- Wipes dust off the rail at each end of a linear guide's carriage and holds the grease in.
- Datum: the outer face of the carriage's plastic end, 26.6 mm wide and 3.3 to 12.6 mm high. Heights from the bed, widths from the middle.
- Rail: 12 mm wide, 8 mm high, edges chamfered 0.4 mm. Ball grooves about 2.4 mm across centred at ±6.2 mm, 5.8 mm high, each with a slot 0.9 mm high in to ±4.2 mm.
- Steel backing on the datum face, which must stay joined to this part: 0.4 mm thick, 25 mm wide, 4.1 to 11.8 mm high, opening 13.2 mm wide up to 8.6 mm.
- Screw heads 3.5 mm across and 0.6 mm high clamp the steel at ±7.6 mm, 10.1 mm high. They must not stand proud.
- An oiler's needle enters a 1.6 mm hole in the middle, 10.1 mm high.
- Drag at most 0.4 N. Mineral grease, 10 to 60 °C, up to 2 m/s.
- 200,000 a year.

Grease and oil point to nitrile rubber. It is compression moulded straight onto the primed backing, so no separate gluing is needed.

Low drag decides the lip. It is 0.1 mm tight on the rail's top and sides and fills the ball grooves. From behind it is hollowed to 0.6 mm clear of the rail for the first 0.7 mm, so it bends instead of being squeezed. The drag is still to be tested.

In each slot a 0.7 mm tab stands 0.1 mm clear above and below: it shuts the way without rubbing.

The seal is 1.2 mm thick, with the lip 0.3 mm further out. The screw heads pass through 3.8 mm holes, bear on steel and end 0.2 mm below the face. A shallow notch, 2 mm wide, guides the needle to the grease hole. Two small pips sit beside the screws.

The lip limits the notch's width. A notch 3 mm wide would reach down to 8.6 mm, level with the top of the hollow, and leave the lip's root less than 0.1 mm thick in the middle, where it would tear. At 2 mm the notch ends at 9.1 mm and leaves the root 0.5 mm thick.

The part in FreeCAD (millimetres):

```python
"""End seal."""

import FreeCAD as App
import Part
from FreeCAD import Vector
from math import radians, sqrt, tan

RAIL_W = 12
RAIL_H = 8
RAIL_EDGE = 0.4
SLOT_W, SLOT_X = 0.9, 4.2  # slot in each ball groove of the rail
BALL_D = 2.381
RACE_X, RACE_Z = 6.2, 5.8  # centre of the loaded row
SCREW_X, SCREW_Z = 7.6, 10.1
SCREW_HOLE_D = 2.2
CAP_W = 26.6
CAP_TOP = 12.6
CAP_BOTTOM = 3.3
CORNER_W, CORNER_H, CAP_EDGE = 1.4, 2.2, 0.4
OIL_D = 1.6
SEAL_T, SEAL_EDGE = 1.2, 0.3
LIP_W, LIP_H, LIP_SLOPE = 0.7, 0.3, 60
LIP_SQUEEZE, LIP_RELIEF, LIP_ROOT = 0.1, 0.6, 0.7  # the lip is hollowed from behind, so that it bends
TAB_PLAY = 0.1  # a tab shuts each of the rail's slots without rubbing
BACKING_T, BACKING_INSET, BACKING_R = 0.4, 0.8, 0.3
HEAD_HOLE_D = 3.8
NOTCH_W, NOTCH_DEPTH = 2, 0.4  # a wider notch would thin the lip's root
PIP_X, PIP_D, PIP_H = 11.3, 2.2, 0.3


def pair(x, z):
    return [(-x, z), (x, z)]


def both_sides(right):
    """Points up the right side, then down the left."""
    return right + [(-x, y) for x, y in reversed(right)]


def polygon(points, z=0):
    corners = [Vector(x, y, z) for x, y in points]
    return Part.makePolygon(corners + corners[:1])


def prism(points, height):
    return Part.Face(polygon(points)).extrude(Vector(0, 0, height))


def end_outline():
    """The seal's outline, the same as that of the carriage's plastic end."""
    half = CAP_W / 2
    return both_sides([(half - CAP_EDGE, CAP_BOTTOM), (half, CAP_BOTTOM + CAP_EDGE),
                       (half, CAP_TOP - CORNER_H), (half - CORNER_W, CAP_TOP)])


def end_holes(height):
    """The holes for the two screws and the oil, through rubber and backing."""
    holes = [Part.makeCylinder(SCREW_HOLE_D / 2, height, Vector(x, y, 0)) for x, y in pair(SCREW_X, SCREW_Z)]
    holes.append(Part.makeCylinder(OIL_D / 2, height, Vector(0, SCREW_Z, 0)))
    return holes


def rail_top(gap):
    """The rail's top and sides at a gap."""
    half, top = RAIL_W / 2 + gap, RAIL_H + gap
    edge = RAIL_EDGE + gap * (2 - sqrt(2))
    return both_sides([(half, 0), (half, top - edge), (half - edge, top)])


def throat_section(z, gap):
    foot, shoulder, top = rail_top(gap)[:3]
    side = foot[0]
    x, r = RACE_X + gap / 2, (BALL_D - gap) / 2
    tab = SLOT_W / 2 - TAB_PLAY
    tab_end = x - (RACE_X - SLOT_X - TAB_PLAY)
    mouth = sqrt(r ** 2 - (side - x) ** 2)  # half the race's opening in the rail's side
    root = x - sqrt(r ** 2 - tab ** 2)  # where the tab leaves the race
    mid = r / sqrt(2)

    # two points make a line, three an arc
    right = [
        [foot, (side, RACE_Z - mouth)],
        [(side, RACE_Z - mouth), (x - mid, RACE_Z - mid), (root, RACE_Z - tab)],
        [(root, RACE_Z - tab), (tab_end + tab, RACE_Z - tab)],
        [(tab_end + tab, RACE_Z - tab), (tab_end, RACE_Z), (tab_end + tab, RACE_Z + tab)],
        [(tab_end + tab, RACE_Z + tab), (root, RACE_Z + tab)],
        [(root, RACE_Z + tab), (x - mid, RACE_Z + mid), (side, RACE_Z + mouth)],
        [(side, RACE_Z + mouth), shoulder],
        [shoulder, top],
    ]
    left = [[(-px, py) for px, py in reversed(points)] for points in reversed(right)]
    edges = []
    for points in right + [[top, (-top[0], top[1])]] + left + [[(-side, 0), foot]]:
        ends = [Vector(px, py, z) for px, py in points]
        curve = Part.Arc(*ends) if len(ends) == 3 else Part.LineSegment(*ends)
        edges.append(curve.toShape())
    return Part.Wire(edges)


def seal_throat():
    """The seal's opening: clear at the carriage's plastic end, it narrows to the lip, which follows the rail's top, sides and grooves."""
    sections = [throat_section(z, gap)
                for z, gap in ((0, LIP_RELIEF), (LIP_ROOT, LIP_RELIEF), (SEAL_T + LIP_H, -LIP_SQUEEZE))]
    return Part.makeLoft(sections, True, True)


def backing_outline():
    half, bottom, top = CAP_W / 2 - BACKING_INSET, CAP_BOTTOM + BACKING_INSET, CAP_TOP - BACKING_INSET
    return both_sides([(half, bottom), (half, top - CORNER_H), (half - CORNER_W, top)])


def make_seal_backing():
    backing = prism(backing_outline(), BACKING_T).cut(prism(rail_top(LIP_RELIEF), BACKING_T))
    upright = [e for e in backing.Edges if e.BoundBox.ZLength > BACKING_T / 2]
    backing = backing.makeFillet(BACKING_R, upright)
    return backing.cut(end_holes(BACKING_T))


def seal_holes():
    """For the screws and the oil; the heads go through the rubber and bear on the backing."""
    heads = [Part.makeCylinder(HEAD_HOLE_D / 2, SEAL_T, Vector(x, y, BACKING_T))
             for x, y in pair(SCREW_X, SCREW_Z)]
    return end_holes(SEAL_T + LIP_H) + heads


seal = prism(end_outline(), SEAL_T)
seal = seal.makeChamfer(SEAL_EDGE, [e for e in seal.Edges if e.BoundBox.ZMin > SEAL_T / 2])

# lip
half, bottom, top = RAIL_W / 2 + LIP_W, CAP_BOTTOM + SEAL_EDGE, RAIL_H + LIP_W
inset = LIP_H * tan(radians(LIP_SLOPE))
lip = Part.makeLoft([
    polygon(both_sides([(half, bottom), (half, top)]), SEAL_T),
    polygon(both_sides([(half - inset, bottom + inset), (half - inset, top - inset)]), SEAL_T + LIP_H),
], True, True)
pips = [Part.makeCone(PIP_D / 2, PIP_D / 2 - PIP_H, PIP_H, Vector(x, y, SEAL_T)) for x, y in pair(PIP_X, SCREW_Z)]
seal = seal.fuse([lip] + pips).removeSplitter()

# notch for the oiler's needle
notch = Part.makeCylinder(NOTCH_W / 2, 2 * NOTCH_DEPTH, Vector(0, SCREW_Z, SEAL_T - NOTCH_DEPTH))
notch = notch.fuse(Part.makeBox(NOTCH_W, 2 * (CAP_TOP - SCREW_Z), 2 * NOTCH_DEPTH,
                                Vector(-NOTCH_W / 2, SCREW_Z, SEAL_T - NOTCH_DEPTH))).removeSplitter()
seal = seal.cut(notch)
seal = seal.cut([seal_throat()] + seal_holes() + [make_seal_backing()])

result = seal.removeSplitter()
Part.show(result)
```
